A coloured band runs over the roof of a pocket quadcopter from nose to tail. It hides openings, keeps the power button in and stops the camera's upward tilt.

Datum: floor z 0, nose −x, mm.
- Roof centre line: cubic spline, poles x/z −66.7/11.3, −66.5/17.2, −63.8/24.2, −54/29.5, −36/30.2, 0/30.8, 36/30.4, 56/28.3, 65.3/23.3, 68/16.8, 68.2/11.3. It falls 0.4 by y ±12.
- Roof openings to cover: 57 × 20 at x −20.5, 20 × 20 at x 42.
- Raised roof panels, 0.8 high, flank the band from y ±12.4.
- Peg slots 2.0 wide at x −52, 11, 55, y ±6.5; the middle pair locates lengthwise.
- Button at x 22: 12 across, flange 14.2 with its top at z 28.65, in a 14.6 well; 0.3 of lift allowed.
- Camera: axis x −59.2, z 12.5; lens boss 7.8 across, reaching 9.2 out; stop at 22° up.
- Tail lens top: z 15.3. Top of the lower nose trim: z 12.4, 0.1 below the seam (z 12.5).
- 60,000 a year.

The band carries almost no load, so it is a 0.9 mm ABS moulding that follows the roof with 0.05 mm left for cement. At just over 24 mm wide it overlaps the 20 mm openings by about 2 mm a side, which is the gluing land.

Six pegs of 1.75 mm place it. Only the middle pair fits closely lengthwise; the end slots are longer and take up shrinkage over a part this long.

Round the button hole, 12.3 mm across, a collar reaches down to z 28.95. That leaves the flange its 0.3 mm and keeps the button from falling out. The camera slot is 9.4 mm wide and ends at z 19.5, where the lens boss meets it at 22°. At the tail the band stops at z 17.5, 2.2 mm above the lens. There are two short, shallow cuts ahead of the button.

The model, in build123d:

```python
"""Spine."""

import functools
import math
from build123d import *

HALF_WIDTH = 33
SEAM = 12.5  # where top shell and chassis meet
BELLY = 0.7
DRAFT = 0.5
CROWN_FALL = 5  # from the middle of the roof to its sides
ROOF = [(-66.7, 11.3, -59.8, 11.3), (-66.5, 17.2, -59.7, 16.2), (-63.8, 24.2, -59, 20.2), (-54, 29.5, -52, 24),
        (-36, 30.2, -34, 26), (0, 30.8, 0, 25.8), (36, 30.4, 34, 25.4), (56, 28.3, 50, 23.8),
        (65.3, 23.3, 59.3, 22), (68, 16.8, 61.1, 16.2), (68.2, 11.3, 61.3, 11.3)]
KEEL = [(68.2, 13.7, 61.3, 13.7), (68, 9, 61.1, 9), (66.3, 2.5, 60, 2.5), (56, -0.5, 53, -0.2),
        (0, -4, 0, -4), (-57, -1, -52, -1), (-65.5, 0.5, -58.5, 0.5), (-66.5, 8.7, -59.7, 9), (-66.7, 13.7, -59.8, 13.7)]
SPINE_HALF, SPINE_THICK, SPINE_END = 12.3, 0.9, 17.5
GLUE = 0.05
PEGS = [(x, y) for x in (-52, 11, 55) for y in (-6.5, 6.5)]
PEG_D = 1.8
PLAY = 0.2
CAMERA_X = -59.2
SLOT_HALF = 4.7
SLOT_HIGH = 19.5
BUTTON_X = 22
BUTTON_D = 12
FLANGE_D = 14.2
FLANGE_Z = 27.75
FLANGE_THICK = 0.9
BUTTON_PLAY = 0.3  # the button rests on the switch, with this room above its flange, and below it once the switch is shut


def slab(x0, x1, y0, y1, z0, z1):
    return Solid.make_box(abs(x1 - x0), abs(y1 - y0), abs(z1 - z0), Plane((min(x0, x1), min(y0, y1), min(z0, z1))))


def post(x, y, z0, z1, d, draft=DRAFT):
    """A round post, d across at z0, that grows toward z1 by the draft (or shrinks, if that is negative)."""
    high = abs(z1 - z0)
    return Solid.make_cone(d / 2, d / 2 + high * math.tan(math.radians(draft)), high, Plane((x, y, z0), z_dir=(0, 0, z1 - z0)))


def rib(x0, x1, y0, y1, z0, z1, draft=DRAFT):
    """A rib of that plan at z0, that grows toward z1 by the draft."""
    long, wide, high, up = abs(x1 - x0), abs(y1 - y0), abs(z1 - z0), math.copysign(1, z1 - z0)
    grow = high * math.tan(math.radians(draft))
    corner = Plane((min(x0, x1), max(y0, y1) if up > 0 else min(y0, y1), z0), x_dir=(1, 0, 0), z_dir=(0, -up, 0))
    return Solid.make_wedge(long, high, wide, -grow, -grow, long + grow, wide + grow, corner)


def shifted(points, by, closed=False):
    """The corners of a polygon whose sides have moved to their left."""
    moved = []
    for k, (u, v) in enumerate(points):
        sides = [(points[k - 1], (u, v))] * (k > 0 or closed) + [((u, v), points[(k + 1) % len(points)])] * (k < len(points) - 1 or closed)
        a, b = (Vector(p[1] - q[1], q[0] - p[0]).normalized() for p, q in (sides[0], sides[-1]))
        mitre = (a + b) * (by / (1 + a.dot(b)))
        moved.append((u + mitre.X, v + mitre.Y))
    return moved


def profile(rows, y, offset=0.0):
    """The body's side view at y, offset outward. The crown is flat in the middle and falls toward the sides."""
    share = ((y / HALF_WIDTH) ** 2 + (y / HALF_WIDTH) ** 4) / 2
    poles = shifted([(x + (xs - x) * share, z + (zs - z) * share) for x, z, xs, zs in rows], offset)
    spans = len(poles) - 3
    return Edge.make_bspline([(x, y, z) for x, z in poles], [0] * 3 + [k / spans for k in range(spans + 1)] + [1] * 3, 3)


def section(rows, y, offset):
    curve = profile(rows, y, offset)
    return Wire([curve, Edge.make_line(curve @ 1, curve @ 0)])


def roof_z(x, y, offset=0.0):
    curve, low, high = profile(ROOF, y, offset), 0.0, 1.0
    for _ in range(16):
        middle = (low + high) / 2
        low, high = (middle, high) if (curve @ middle).X < x else (low, middle)
    return (curve @ low).Z


@functools.cache
def hull(upper, offset=0.0):
    """The smooth body above or below the seam, a little wider than the side faces. An inner one keeps its distance where the crown falls."""
    rows, stations = ROOF if upper else KEEL, [k * (HALF_WIDTH + 2) / 4 for k in range(-4, 5)]
    slope = lambda y: CROWN_FALL * (y / HALF_WIDTH ** 2 + 2 * y ** 3 / HALF_WIDTH ** 4) if offset < 0 else 0
    body = Solid.make_loft([section(rows, y, offset * math.hypot(1, slope(y))) for y in stations])
    return (body & slab(-80, 80, -40, 40, SEAM, 40 if upper else BELLY - offset)).solid()


@functools.cache
def make_spine():
    with BuildPart() as spine:
        add(hull(True, SPINE_THICK + GLUE))
        add(hull(True, GLUE), mode=Mode.SUBTRACT)
        add(rib(-80, 80, -SPINE_HALF + 0.2, SPINE_HALF - 0.2, SEAM - 1, 33), mode=Mode.INTERSECT)
        add(slab(60, 80, -20, 20, 0, SPINE_END), mode=Mode.SUBTRACT)
        add(slab(-75, CAMERA_X, -SLOT_HALF, SLOT_HALF, 0, SLOT_HIGH), mode=Mode.SUBTRACT)
        for x, y in PEGS:
            add(post(x, y, roof_z(x, y) - 1.8, roof_z(x, y) + 0.5, PEG_D - GLUE))
        add(post(BUTTON_X, 0, FLANGE_Z + FLANGE_THICK + BUTTON_PLAY, 33, FLANGE_D + PLAY, 1) & hull(True, SPINE_THICK / 2))  # collar
        add(post(BUTTON_X, 0, FLANGE_Z, 33, BUTTON_D + 0.3), mode=Mode.SUBTRACT)
        for y in (-2.4, 2.4):  # blind grooves, 0.25 deep, that run into the button's hole from ahead
            add(slab(BUTTON_X - 8.2, BUTTON_X - 5, y - 0.25, y + 0.25, roof_z(BUTTON_X - 7, y) + 0.7, 33), mode=Mode.SUBTRACT)
    return spine.part


result = make_spine()
```
